- Function: one of two legs that hold up the back of a child's reclining deck chair. A cross dowel joins them and drops into notches.
- Datum: hinge axis at the top, x down the leg.
- Hinge: M6 bolt from outside. Washer 18 × 1.6 mm, wave washer 0.5 mm and head 4.6 mm high must lie below the outer face, which an armrest passes at 1.6 mm.
- Armrest pivot at x = 72: M6 screw from inside, flange 12 mm across. Head and wave washer, 3.8 mm together, must lie below the inner face, which a rail passes at 1.5 mm.
- Cross dowel, 21.9 mm, at x = 295, entering from inside and ending 5 mm short of the outer face.
- Thrust from hinge to dowel: 560 N. The armrest presses on its pivot with up to 260 N.
- The floor comes within 70 mm of the dowel's axis.
- Outdoors; 4,000 a year.

Both faces have a moving neighbour, so hardware is sunk from both sides of a 48 × 22 mm pine slat. The hinge stack is 6.7 mm high and gets a recess 7.5 mm deep and 19 mm across. The armrest screw's 3.8 mm gets one 4.5 mm deep and 13 mm across, on the other face.

At the hinge 14.5 mm of wood remains: 560 N / (14.5 × 6 mm) = 6.4 MPa. The armrest screw keeps 17.5 mm.

The dowel's socket is 22 mm across and 17 mm deep, with 5 mm of wood behind it. The leg runs 22 mm past the socket's centre, which leaves 11 mm of end wood and stays well off the floor. Every hole lies on the centre line, so one routed shape fits left and right.

The model, in CadQuery:

```python
"""Prop leg."""

import cadquery as cq
from math import sqrt

WIDTH = 48
THICK = 22  # rails, prop legs and posts
EDGE_R = 2
END_R = 120  # convex ends
PROP_SPAN = (-18, 317)
SOCKET_D = 22
SOCKET_DEPTH = 17
PROP_REACH = 295  # prop pivot to prop dowel
PROP_SCREW = 72  # prop pivot to rear arm screw
BOLT_HOLE = 6.2
RECESS_D = 19
PROP_HEAD_RECESS = 7.5
SCREW_RECESS_D, SCREW_RECESS = 13, 4.5  # the back rail folds over the heads, depth
CROWN = END_R - sqrt(END_R**2 - (WIDTH / 2) ** 2)


def outline(span):
    """A slat's face: along x, with convex ends."""
    start, end = span[0] + CROWN, span[1] - CROWN
    return (
        cq.Workplane("XY")
        .moveTo(start, -WIDTH / 2)
        .lineTo(end, -WIDTH / 2)
        .threePointArc((span[1], 0), (end, WIDTH / 2))
        .lineTo(start, WIDTH / 2)
        .threePointArc((span[0], 0), (start, -WIDTH / 2))
        .close()
    )


def slat(span):
    """Its outer face lies on z = 0."""
    return outline(span).extrude(THICK).edges("|X").fillet(EDGE_R)


leg = (
    slat(PROP_SPAN)
    .faces("<Z")
    .workplane(origin=(0, 0, 0))
    .pushPoints([(0, 0)])
    .cboreHole(BOLT_HOLE, RECESS_D, PROP_HEAD_RECESS)
    .faces(">Z")
    .workplane(origin=(PROP_SCREW, 0, THICK))
    .pushPoints([(0, 0)])
    .cboreHole(BOLT_HOLE, SCREW_RECESS_D, SCREW_RECESS)
    .faces(">Z")
    .workplane(origin=(PROP_REACH, 0, THICK))
    .pushPoints([(0, 0)])
    .hole(SOCKET_D, SOCKET_DEPTH)
)

result = leg
```
